- Holds the two charging contacts and the beacon receiver at the back of a mobile robot, where it reverses into its dock.
- Datum: floor, centre line, and the rear face of an upright steel plate.
- Contacts on the centre line at heights 66 and 115 mm, each with an M5 stud that reaches 12 mm forward of its seat and takes two nuts and a ring terminal. 25.5 V, 6 A; no live part may touch the plate.
- Receiver: 8 mm diameter, at height 90 mm.
- The plate has 3.4 mm holes at height 46 mm, 18 mm either side, and at 100 mm, 15 mm either side, and a slot for the leads.
- The surrounding cover stands up to 11 mm behind the plate; the contacts must reach the dock before it does. Its window is 58 mm wide at height 25 mm, each side leaning in 3.5 degrees, and closes at 132 mm.
- Indoors. 2,000 a year.

The block has to insulate, stand proud of the cover and leave room for the studs. An ABS box, open towards the plate, does all three in one moulding. Its face is 19 mm behind the plate, 8 mm beyond the cover. With a 2.5 mm wall that leaves 16.5 mm inside, and the studs use 9.5 of it, so they end 7 mm short of the steel.

The outline follows the window with 1 mm of play: 56 mm wide at the foot, about 43 at the top. The sides draw by 1 degree towards the face, so the mould opens straight along the docking direction. Outer edges of 3.75 mm over inner ones of 1.25 keep the wall even.

Four bosses run from the face's inside to the plate and take tapping screws through its holes. They also carry the dock's push straight into the steel. The contacts get 5.3 mm holes, the receiver an 8.2 mm one. A hole of 8 mm would leave the 8 mm receiver no play, and moulded a little under size it would not let it in.

The model, in build123d:

```python
"""Contact block. z = 0 is the floor and x = 0 the centre line; the plate's rear face lies at y = 207, and the dock toward +y."""

import math
from build123d import *

SIDES = (1, -1)
UP = (Align.CENTER, Align.CENTER, Align.MIN)


def pairs(*points):
    """Each point and its twin on the other side of the robot."""
    return [(side * x, *rest) for x, *rest in points for side in SIDES]


SHELL_LOW = 25
SHUT_ANGLE = 3.5  # the lean of edges along which a mould's halves shut on each other
SHUT = math.tan(math.radians(SHUT_ANGLE))
PANEL_T = 2.5
INSIDE_R = PANEL_T / 2  # in the corners between moulded walls
PAN_REAR = 207
DOCK_W, DOCK_TOP, DOCK_FACE, DOCK_T, DOCK_R = 56, 131, 226, 2.5, 6
CONTACT_ZS = (66, 115)
BEACON_Z = 90
DOCK_SCREWS = pairs((18, 46), (15, 100))


def outline(points):
    """A polygon; a third number rounds that corner."""
    with BuildSketch() as sketch:
        with BuildLine():
            Polyline(*[p[:2] for p in points], close=True)
        make_face()
        for x, y, r in (p for p in points if len(p) > 2):
            fillet(sketch.vertices().sort_by_distance((x, y, 0))[0], r)
    return sketch.sketch


def symmetric(half):
    """A polygon from its half on the +x side."""
    return outline(half + [(-x, *rest) for x, *rest in reversed(half)])


def across(y):
    """The upright plane at y: its sketches are in x and z, and it faces forward."""
    return Plane.XZ.offset(-y)


def holes(plane, points, d, depth):
    """Holes from a plane, along its normal."""
    with BuildPart() as drills:
        with BuildSketch(plane):
            with Locations(*points):
                Circle(d / 2)
        extrude(amount=depth)
    return drills.part


def dock_outline(gap, below=0):
    """The charging block seen from the rear or, with a gap, the shell's window for it; it narrows upward."""
    half, foot = DOCK_W / 2 + gap, () if below else (DOCK_R,)
    return symmetric([(half + below * SHUT, SHELL_LOW - below, *foot), (half - (DOCK_TOP + gap - SHELL_LOW) * SHUT, DOCK_TOP + gap, DOCK_R + gap)])


def dock_body(wall=0):
    """The charging block's outside or, with a wall, the room in it."""
    with BuildPart() as body:
        extrude(across(PAN_REAR) * offset(dock_outline(0), -wall, mode=Mode.PRIVATE), amount=DOCK_FACE - wall - PAN_REAR, dir=(0, 1, 0), taper=1)
        fillet(body.faces().sort_by(Axis.Y)[-1].edges(), INSIDE_R + DOCK_T - wall)
    return body.part


deep = DOCK_FACE - DOCK_T - PAN_REAR
with BuildPart() as block:
    add(dock_body())
    add(dock_body(DOCK_T), mode=Mode.SUBTRACT)
    with Locations(*[Location((x, PAN_REAR, z), (-90, 0, 0)) for x, z in DOCK_SCREWS]):
        Cone(2.9, 3.1, deep, align=UP)
        Cone(1.2, 1.05, deep, align=UP, mode=Mode.SUBTRACT)
    add(holes(across(DOCK_FACE), [(0, z) for z in CONTACT_ZS], 5.3, DOCK_T), mode=Mode.SUBTRACT)
    add(holes(across(DOCK_FACE), [(0, BEACON_Z)], 8.2, DOCK_T), mode=Mode.SUBTRACT)  # 0.2 of play for the receiver

result = block.part
```
